Two valve parts 19 mm apart have to be joined by a short piece of 3/4 inch chemical line (19.05 mm outside, 1.6 mm wall). Distances run from the tip of a male flare port on the first part. The port's nose is 20.5 mm across and 9 mm long, its tip bevelled by 1.5 mm at 45°. A nut with a 19.5 mm hole and 25.4 mm thread goes on over the link's plain end, presses the link onto the nose and reaches 6 mm past the tip; it needs 9 mm more to come off. The second part is PFA, with a 6 mm deep fusion socket of 18.95 mm. Hydrofluoric acid, peroxide or ammonia passes at 6 bar and up to 40 °C. 160 a year.

The far end is fused into PFA, so the link is PFA too. It is so short that I turn it from rod, flare included, rather than heat and form a stub of tube.

A bell, 20.5 mm inside and 23.7 mm outside, slips 8 mm over the nose. A 45° cone inside it seals on the tip, and a matching cone outside takes the nut's push. The bell passes inside the nut's thread, and the shank passes its hole.

The shank keeps the tube's own 19.05 mm and 1.6 mm wall, so the way stays 15.85 mm wide. At 6 bar that wall carries 0.6 × 8.7 / 1.6 = 3.3 MPa.

It reaches 25 mm past the tip: 19 mm across the gap and 6 mm into the socket, where 0.1 mm of tightness gives the weld its pressure. Behind the nut 13 mm stays bare, enough for the nut's 9 mm and for the welder's clamp.

The part in build123d (millimetres):

```python
"""Branch link."""

from collections import namedtuple
from build123d import *

HEADER_Z = 255
AIR_VALVE_Z = 384
Flare = namedtuple("Flare", "tube wall bore nose nose_l standard thread pitch thread_l neck nut nut_l crown")
FLARE_34 = Flare(19.05, 1.6, 16, 20.5, 9, "1-20 UNEF", 25.4, 1.27, 12, 23.5, 34, 24, 2)  # 3/4 inch PFA tube
NOSE_CHAMFER = 1.5
SOCKET_L = 6
BRANCH_TIP = 69
AIR_BODY_H = 82
BRANCH_LINK_L = AIR_VALVE_Z - HEADER_Z - BRANCH_TIP - AIR_BODY_H / 2 + SOCKET_L


def half_section(*points):
    """A closed outline of radii and heights, to be revolved about z."""
    with BuildSketch(Plane.XZ) as section:
        Polygon(*points, align=None)
    return section.sketch


def flare_cone(flare):
    """Radius plus height of the nose's 45 degree sealing cone."""
    return flare.nose / 2 - NOSE_CHAMFER


def flare_shoulder(flare):
    """The same for the outside of the flared tube, on which the nut bears."""
    return flare_cone(flare) + 1.5 * flare.wall


flare = FLARE_34
length = BRANCH_LINK_L

inner, outer, nose, mouth = flare.tube / 2 - flare.wall, flare.tube / 2, flare.nose / 2, 1 - flare.nose_l
cone, shoulder = flare_cone(flare), flare_shoulder(flare)
with BuildPart() as tube:
    revolve(half_section((nose, mouth), (nose + flare.wall, mouth), (nose + flare.wall, shoulder - nose - flare.wall), (outer, shoulder - outer),
                         (outer, length), (inner, length), (inner, cone - inner), (nose, cone - nose)), Axis.Z)

result = tube.part
```
